Design the see-through cover for a square vacuum box. Users look straight down through it at foaming resin, lift it off by hand about 40 times a day and lay it back without tools.

It rests on a flat, soft rubber gasket, 348 mm square outside with a 280 mm square opening, 10 mm thick. Take the gasket's top as height zero and its centre as datum. A gauge stands on the left, its nearest point 185 mm from the centre. Front and back are free out to 225 mm, and there is 110 mm of height.

At full vacuum 0.1 MPa presses on it, about 8 kN over the opening and 12 kN in all. It needs at least four times that strength, and its edge must stay flat on the gasket. It meets epoxy, polyurethane and silicone, and soapy water, at 5 to 40 °C. We build 200 a year.

Faces lean over this part, so I choose polycarbonate, which is clear and tough. Its weak spot is epoxy hardener, whose amines attack it and can crack it under load. The instructions must say that splashes are wiped off at once with soapy water, and that a lid with crazes or cracks never goes under vacuum again.

A flat 12 mm sheet hinged on the 280 mm span would sag 0.0444 × 0.1 × 280⁴ / (2300 × 12³) = about 7 mm, and tilt its edges on the gasket. I dome it instead. A 38 mm rise over the opening carries much of the load in compression. I estimate 11 MPa, against about 60 MPa strength; a pressure test must confirm it.

The sheet is formed hot over a polished dome and then routed. That asks for one thickness throughout and a curve that runs gently into the border.

The border is flat, 350 mm square outside, so it covers the whole gasket with 1 mm over. Two tabs, 74 mm wide and 28 mm long, stand out at front and back, away from the gauge. All corners of the outline, including those where the tabs begin, have a 4 mm radius, since sharp inside corners start cracks.

CAD program (FreeCAD, mm):

```python
"""Lid. Drawn vented. At 1 bar the dome bears about 11 MPa, and squeezes the gasket's inner edge by about 12% at mid-side and 4% at the corners."""

import FreeCAD as App
import Part
from FreeCAD import Vector

OPENING = 280
LID, LID_T, LID_R, DOME_RISE = 350, 12, 4, 38
TAB_W, TAB_L = 74, 28
DOME_NET = [(-1, 0), (-0.95, 0), (-0.85, 0.4), (-0.45, 1.15), (0, 1.5), (0.45, 1.15), (0.85, 0.4), (0.95, 0), (1, 0)]  # shares of half span and rise

surface = Part.BezierSurface()
surface.increase(len(DOME_NET) - 1, len(DOME_NET) - 1)
for i, (u, a) in enumerate(DOME_NET, 1):
    for j, (v, b) in enumerate(DOME_NET, 1):
        surface.setPole(i, j, Vector(u * OPENING / 2, v * OPENING / 2, LID_T + DOME_RISE * a * b))
crown = surface.toShape()

# Border, with its outer upright edges rounded
tab_span = LID + 2 * TAB_L
border = Part.makeBox(LID, LID, LID_T, Vector(-LID / 2, -LID / 2, 0))
tabs = Part.makeBox(TAB_W, tab_span, LID_T, Vector(-TAB_W / 2, -tab_span / 2, 0))
border = border.fuse(tabs).removeSplitter()
border = border.makeFillet(LID_R, [e for e in border.Edges if e.BoundBox.ZLength > LID_T / 2])
border = border.cut(Part.makeBox(OPENING, OPENING, LID_T, Vector(-OPENING / 2, -OPENING / 2, 0)))

# Dome, thickened downwards from its crown
thick = crown.makeOffsetShape(-LID_T, 1e-4, fill=True)
dome = Part.makeSolid(thick.Shells[0])

lid = border.fuse(dome)

result = lid
Part.show(result)
```
